Design the cover of a desk robot's body; one is wanted. The body is an open box, 66 mm wide and 82 deep. Measure from the centre of its rim.

The cover carries the servo that turns the head. The servo is let in from above, with its axis 14 mm ahead of centre; the case is 22.8 x 12.2 mm and runs back from the axis, which is 6.1 mm from its front end. Its screws are 27.8 mm apart, its lead leaves the front end and is 3.3 mm wide and 1.1 mm thick, and it stalls at 0.18 N m. A 38 x 22 mm doubler of 1.5 mm card, with the same window and screw holes, is glued under the cover round the case. A ribbon of four 1.3 mm wires, with a 10.2 x 2.5 mm plug, passes 31 mm behind centre and must not pull on its plug.

In the middle of the front and rear walls, a 14 mm wide catch leans out nearly 1 mm. Its root is 4 mm below the rim and its free end 15.2 mm below. On the side walls, servo cases begin 10.9 mm below the rim. The cover must come off without tools.

The cover has to hold a servo, grip a ribbon and snap on. A laser-cut blank of 1.5 mm card with four folded skirts, taped together at the corners, does all three.

With 0.2 mm of play a side it measures 69.4 x 85.4 mm outside. The skirts are 12 mm deep overall. At the sides they end about 9.8 mm below the rim, 1.1 mm clear of the servo cases.

At front and rear a tapered tab continues the skirt. Its 14.4 mm wide window drops over the catch, and the 4 mm bar below snaps under the catch's end.

The servo's window is 0.08 mm narrower than the case, so its edges take the torque. Spare length and a notch, 0.6 mm each, let the lead through.

The ribbon's plug passes an 11 x 4 mm hole. The wires then slide into a 1.1 mm slit beside it, which wedges them.

CAD program (build123d, mm):

```python
"""Lid, right way up, with its front toward -y. Its origin is in the middle of its top face, 2.25 mm above the body's rim."""

import math
from build123d import *

CARD = 1.5
FOLD_R = CARD
BEND = CARD + FOLD_R  # what a square crease takes from each panel
RELIEF = 1  # cut between two creases that meet at a corner
SCORE = 0.3  # width and depth of a score that fold() can cut along a crease; this part has none
FLUTE, FLUTE_OPEN = 3.4, (2.1, 1.2)  # pitch and size of slits that fold() can cut along a crease; this part has none
GRIP = 0.08  # the servo's window is this much narrower than its case
CABLE_HOLE = (11, 4)
CABLE_SLIT = 1.1  # beside that hole: the ribbon is wedged into it, which keeps its pull off the plugs
TORSO_W, TORSO_D, TORSO_H = 66, 82, 77  # the body under the lid: width, depth and height
LID_PLAY, SKIRT, LID_CABLE_Y = 0.2, 12, 31
LATCH, LATCH_SET, LATCH_DOWN = (14, 11), 5, 4  # a lance in the front and the rear wall: size, degrees bent out, root under the rim
HASP, HASP_BAR, HASP_TAPER = 32, 4, 3  # the skirt's tab that snaps over it, and the card left under its window
NECK_Y = -14
PILOT = 1.5  # for the 2 mm tapping screws that come with a servo
LEAD_ROOM, LEAD_NOTCH = 0.6, 4  # at each end of a servo's window, which together pass its lead, and the width of the notch
SERVO_L = 22.8
SERVO_W = 12.2
SERVO_AXIS = 6.1
EAR_PITCH = 27.8
RIBBON_WIRE = 1.3
SERVO_MID = SERVO_AXIS - SERVO_L / 2
EAR_HOLES = [(SERVO_MID + side * EAR_PITCH / 2, 0) for side in (-1, 1)]
LID_W, LID_D = (size + 2 * (LID_PLAY + CARD) for size in (TORSO_W, TORSO_D))
LID_Z = TORSO_H + BEND - math.sqrt(FOLD_R**2 - (FOLD_R - LID_PLAY) ** 2)  # the torso's rim seats in the lid's creases
LATCH_Z = TORSO_H - LATCH_DOWN
CATCH_H = LATCH[1] * math.cos(math.radians(LATCH_SET)) + BEND * math.sin(math.radians(LATCH_SET))
UP = (Align.CENTER, Align.MIN)


def beyond(edge, angle, thick=CARD, radius=FOLD_R):
    """The panel past a crease. A panel's x runs along its crease, y away from it, z into the card; a positive angle folds toward z."""
    centre = thick + radius if angle > 0 else -radius
    return edge * Pos(0, 0, centre) * Rot(angle, 0, 0) * Pos(0, 0, -centre)


def fold(panel, at, heading, length, angle=90, thick=CARD, radius=FOLD_R, flutes=False, score=False):
    """Adds a crease at a panel's edge, leaving it at heading degrees from its y, and gives the next panel."""
    edge = panel * Pos(*at) * Rot(0, 0, heading)
    axis = Axis((0, 0, thick + radius if angle > 0 else -radius), (angle, 0, 0))
    with BuildPart() as crease:
        with BuildSketch(Plane.XZ):
            Rectangle(length, thick, align=UP)
        revolve(axis=axis, revolution_arc=abs(angle))
        if flutes:
            arc = math.degrees(FLUTE_OPEN[1] / (radius + thick / 2))
            with BuildSketch(Plane(beyond(Pos(), (angle - arc) / 2, thick, radius) * Plane.XZ.location)):
                with GridLocations(FLUTE, 0, int(length / FLUTE), 1):
                    Rectangle(FLUTE_OPEN[0], thick, align=UP)
            revolve(axis=axis, revolution_arc=arc, mode=Mode.SUBTRACT)
        if score:
            with Locations(beyond(Pos(), angle / 2, thick, radius)):
                Box(length, SCORE, SCORE, mode=Mode.SUBTRACT)
    add(edge * crease.part)
    return beyond(edge, angle, thick, radius)


def tab(root, depth, taper):
    with BuildSketch() as outline:
        Polygon((-root / 2, 0), (root / 2, 0), (root / 2 - taper, depth), (taper - root / 2, depth), align=None)
    return outline.sketch


def servo_seat():
    """Window and screw pilots for a 9 g servo, about its output. The window grips the case's flanks, which carry the torque.
    The case goes in against the far end, with its lead in the notch, and is then slid home against the notched end."""
    with BuildSketch() as seat:
        with Locations((SERVO_MID - LEAD_ROOM / 2, 0)):
            Rectangle(SERVO_L + LEAD_ROOM, SERVO_W - GRIP)
        with Locations((SERVO_AXIS, 0)):
            Rectangle(2 * LEAD_ROOM, LEAD_NOTCH)
        with Locations(*EAR_HOLES):
            Circle(PILOT / 2)
    return seat.sketch


def ribbon_way():
    """A slit that grips the ribbon, about the ribbon's middle, and beside it the hole for its plug."""
    wide = 4 * RIBBON_WIRE + RELIEF
    with BuildSketch() as opening:
        Rectangle(wide, CABLE_SLIT)
        with Locations(((wide + CABLE_HOLE[0]) / 2, 0)):
            Rectangle(*CABLE_HOLE)
    return opening.sketch


top = Rot(0, 180, 0)
top_w, top_d = LID_W - 2 * BEND, LID_D - 2 * BEND
window = LID_Z - BEND - LATCH_Z  # down the skirt; its lower edge lies just under the catch's end
with BuildPart() as lid:
    with BuildSketch(top):
        Rectangle(top_w, top_d)
        with Locations(Location((0, NECK_Y), -90)):
            add(servo_seat(), mode=Mode.SUBTRACT)
        with Locations((0, LID_CABLE_Y)):
            add(ribbon_way(), mode=Mode.SUBTRACT)
    extrude(amount=CARD)
    for hand in (-1, 1):
        with BuildSketch(fold(top, (hand * top_w / 2, 0), -90 * hand, LID_D - 2 * RELIEF)):
            Rectangle(LID_D - 2 * RELIEF, SKIRT - BEND, align=UP)
        extrude(amount=CARD)
        with BuildSketch(fold(top, (0, hand * top_d / 2), 90 - 90 * hand, top_w - 2 * RELIEF)):
            Rectangle(TORSO_W, SKIRT - BEND, align=UP)
            with Locations((0, SKIRT - BEND)):
                add(tab(HASP, window + CATCH_H + HASP_BAR - (SKIRT - BEND), HASP_TAPER))
            with Locations((0, window)):
                Rectangle(LATCH[0] + 2 * LID_PLAY, CATCH_H, align=UP, mode=Mode.SUBTRACT)
        extrude(amount=CARD)

result = lid.part
```
